A spokeshave's blade is held down by a cap that rocks under a fixed screw. Measure u up the blade's bed from the sole, and h square to the bed. The bed stands at 45° to the sole.

- Blade: upper face at h 1.8. The cap must press on it at u 1.6, closed over at least 50 mm of width so that no shaving gets beneath.
- Fixed screw: at u 17.5, 5.49 mm shank, 8.6 mm head with its underside at h 6.6. It may be set 0.8 mm too deep. The cap must come off without turning it.
- Thumbscrew: No. 10-28, square to the bed at u 30.3, works in the cap and pushes 700 N against the blade.
- Side walls: 55 mm apart up to u 10.5, then 61 mm, with 1.6 mm corner radii. The painted steps locate the cap along the bed.
- Shavings slide up its front.
- Damp hands; 20,000 a year.

The thumbscrew lifts one end and the lip presses at the other, so the cap is a beam over the fixed screw. It is S355 strip, 3 mm thick. At u 19, the furthest forward that the screw's head bears, the moment is 700 × 11.3 = 7,910 N·mm on about 40.9 mm of steel, or 129 MPa. The strip also gives the thumbscrew 3.3 pitches of thread.

The keyhole is 9 mm wide toward the lip and 5.8 mm at the screw, so the cap slides up 8.5 mm and lifts off. It is pierced after bending, because its wide end reaches into the bend.

The lip is bent down 45°, which sets its front square to the sole. Its underside is ground back 3°. On a flat top, the head of a screw 0.8 mm too deep would bear with its front rim at u 14.3 and call for a tip of 0.8 / 12.7, or 3.6°, but beyond 3° the lip's heel touches before its toe, and the cap's rear end meets the blade at 3.0°. So the top round the keyhole is sunk over a width of 10 mm, sloping down 3° toward the lip from u 19 to u 9. The head then bears at u 19 and the tip is 0.8 / 17.4, or 2.6°, which both ends allow. This seat is coined before the keyhole is pierced, so that the hole keeps its width.

Ears 58.5 mm across rest on the steps, with 0.1 mm left for paint. Nickel plating resists damp hands.

CAD program (CadQuery, mm):

```python
"""Cap."""

import math
import cadquery as cq

BED_ANGLE = 45
THUMB_D = 4.83
NOTCH_AT = 10.5
BLADE_T = 1.8
EDGE_AT = -BLADE_T / math.tan(math.radians(BED_ANGLE))  # level with the sole
CAP_T, CAP_GAP = 3, 1.8  # it stands so far off the blade
LIP_W, LIP_AT, LIP_ANGLE, LIP_R = 52.5, 1.6, 45, 3
LIP_RELIEF = 3  # the lip is undercut, so that its toe shuts on the blade until the cap tips by more than this
EAR_W, EAR_AT, EAR_R, EAR_SHOULDER_R = 58.5, 15.5, 1.5, 0.5
EAR_FROM = NOTCH_AT + 0.1  # with room for the paint on the steps
FLANK = (17, 23)  # a point of the hollow flank
APEX_AT, APEX_R = 39.8, 6  # where the flanks would meet
KEY_D, KEY_AT, KEY_W = 9, 9, 5.8
SEAT_W, SEAT_AT, SEAT_SLOPE = 10, 19, 3  # sunk toward the lip, so that a screw set too deep bears at SEAT_AT and tips the cap less
CAP_TOP = BLADE_T + CAP_GAP + CAP_T
LIP_SIN, LIP_COS = math.sin(math.radians(LIP_ANGLE)), math.cos(math.radians(LIP_ANGLE))
LIP_L = (CAP_GAP + CAP_T - (LIP_R + CAP_T) * (1 - LIP_COS)) / LIP_SIN  # from the bend down to the blade
BEND_AT = LIP_AT + LIP_L * LIP_COS + (LIP_R + CAP_T) * LIP_SIN
SCREW_AT = 17.5
THUMB_AT = 30.3


def cap_outline(front):
    """Lip, ears and flanks, from front up to the apex."""
    return (
        cq.Sketch()
        .segment((-LIP_W / 2, front), (LIP_W / 2, front))
        .segment((LIP_W / 2, EAR_FROM))
        .segment((EAR_W / 2, EAR_FROM))
        .segment((EAR_W / 2, EAR_AT))
        .arc((EAR_W / 2, EAR_AT), FLANK, (0, APEX_AT))
        .arc((0, APEX_AT), (-FLANK[0], FLANK[1]), (-EAR_W / 2, EAR_AT))
        .segment((-EAR_W / 2, EAR_FROM))
        .segment((-LIP_W / 2, EAR_FROM))
        .close()
        .assemble()
        .vertices(">Y")
        .fillet(APEX_R)
        .reset()
        .vertices(cq.selectors.BoxSelector((-EAR_W, EAR_AT - 1, -1), (EAR_W, EAR_AT + 1, 1)))
        .fillet(EAR_R)
        .reset()
        .vertices(cq.selectors.BoxSelector((-EAR_W, EAR_FROM - 1, -1), (EAR_W, EAR_FROM + 1, 1)))
        .fillet(EAR_SHOULDER_R)
        .reset()
    )


def keyhole():
    slot = (
        cq.Workplane("XY")
        .center(0, (KEY_AT + SCREW_AT) / 2)
        .slot2D(SCREW_AT - KEY_AT + KEY_W, KEY_W, 90)
        .extrude(CAP_TOP)
    )
    return slot.union(cq.Workplane("XY").center(0, KEY_AT).circle(KEY_D / 2).extrude(CAP_TOP))


def bend_point(radius, angle):
    """A point of the lip's bend, angle degrees on from the flat."""
    a = math.radians(angle)
    return (BEND_AT - radius * math.sin(a), CAP_TOP - CAP_T - LIP_R + radius * math.cos(a))


# the strip with its lip bent down
strip = (
    cq.Workplane("YZ")
    .moveTo(APEX_AT, CAP_TOP)
    .lineTo(BEND_AT, CAP_TOP)
    .threePointArc(bend_point(LIP_R + CAP_T, LIP_ANGLE / 2), bend_point(LIP_R + CAP_T, LIP_ANGLE))
    .polarLine(LIP_L + CAP_T, 180 + LIP_ANGLE)
    .polarLine(CAP_T, LIP_ANGLE - 90)
    .lineTo(*bend_point(LIP_R, LIP_ANGLE))
    .threePointArc(bend_point(LIP_R, LIP_ANGLE / 2), bend_point(LIP_R, 0))
    .lineTo(APEX_AT, CAP_TOP - CAP_T)
    .close()
    .extrude(EAR_W, both=True)
)
outline = cq.Workplane("XY").placeSketch(cap_outline(EDGE_AT)).extrude(2 * CAP_TOP)

# the lip's ground underside
underside = (
    cq.Workplane("XY", origin=(0, LIP_AT, BLADE_T))
    .transformed(rotate=(LIP_RELIEF, 0, 0))
    .rect(EAR_W, 2 * BEND_AT)
    .extrude(-CAP_TOP)
)
# the seat for the screw's head, down to the middle of the keyhole's wide end
seat = (
    cq.Workplane("XY", origin=(0, SEAT_AT, CAP_TOP))
    .transformed(rotate=(SEAT_SLOPE, 0, 0))
    .rect(SEAT_W, 2 * (SEAT_AT - KEY_AT))
    .extrude(CAP_T)
)
thumb_hole = cq.Workplane("XY").center(0, THUMB_AT).circle(THUMB_D / 2).extrude(2 * CAP_TOP)

result = strip.intersect(outline).cut(underside).cut(seat).cut(keyhole()).cut(thumb_hole)
```
